The side plates of a hoist trolley are 8 mm mild steel and slide on 20 mm bolts through 20.5 mm holes while the trolley is set to its beam. At each hole, on the side toward the beam, a part must keep the plate square to its bolt and then pass the nut's clamping force of 30 kN from the plate to a row of loose steel discs. The plate's edge is rounded 18.5 mm from the hole's axis and nothing may stand out past it; on the narrowest beam 54 mm remain between the plate and the central bracket. It lives in dust and splashing water, and 8,000 are needed a year.

On its own, an 8 mm plate with 0.5 mm of play on the bolt can lean by 0.5 / 8, or 3.6 degrees. A collar 18 mm long makes the guided length 26 mm and cuts that to 1.1 degrees, and it leaves 36 mm free on the narrowest beam. It is welded to the plate, so S355 suits: it welds readily to mild steel. The bore is 20.5 mm, the same as the plate's hole.

The outside is 35 mm, which stays 1 mm inside the plate's rounded edge. After the 0.5 mm chamfers, each end face has 578 mm², so 30 kN presses on it with 52 N/mm², well within the steel. A plain ring like this is parted from tube, which saves drilling the hole. It is painted together with the plate.

The model, in build123d:

```python
"""Plate collar."""

from build123d import *

BOLT_HOLE = 20.5
EYE_D = 37
COLLAR_L = 18


def outline(corners):
    """A polygon of (u, v) or (u, v, corner radius)."""
    points = [c[:2] for c in corners]
    if sum(a[0] * b[1] - b[0] * a[1] for a, b in zip(points, points[1:] + points[:1])) < 0:
        points.reverse()
    with BuildSketch() as flat:
        Polygon(*points, align=None)
        for u, v, *radius in corners:
            if radius and radius[0]:
                fillet(flat.vertices().sort_by_distance((u, v, 0))[0], radius[0])
    return flat.sketch


def turn(*profile, mode=Mode.ADD):
    """Revolves a profile of (diameter, z) or (diameter, z, corner radius) about z."""
    revolve(Plane.XZ * outline([(d / 2, *rest) for d, *rest in profile]), Axis.Z, mode=mode)


def shaft(start, *steps, bore=0, edge=0.5, mouth=0, reliefs=(), leads=()):
    """Turns steps of (diameter, end), with both ends chamfered; the shoulders at reliefs get an undercut DIN 509 E, those at leads a lead-in."""
    (first, _), (last, end) = steps[0], steps[-1]
    profile = [(bore, start + mouth), (bore + 2 * mouth, start), (first - 2 * edge, start), (first, start + edge)]
    for (before, z), (after, _) in zip(steps, steps[1:]):
        small, large, way = min(before, after), max(before, after), 1 if after > before else -1
        root = [(small, z - 2 * way), (small - 0.4, z - 1.2 * way), (small - 0.4, z, 0.4)] if z in reliefs else [(small, z)]
        rim = [(large - 0.8, z), (large, z + 1.1 * way)] if z in leads else [(large, z)]
        profile += (root + rim)[::way]
    profile += [(last, end - edge), (last - 2 * edge, end), (bore + 2 * mouth, end), (bore, end - mouth)]
    turn(*dict.fromkeys(profile))


outside = EYE_D - 2
bore = BOLT_HOLE
length = COLLAR_L
edge = 0.5
mouth = 0

with BuildPart() as part:
    shaft(0, (outside, length), bore=bore, edge=edge, mouth=mouth)

result = part.part
```
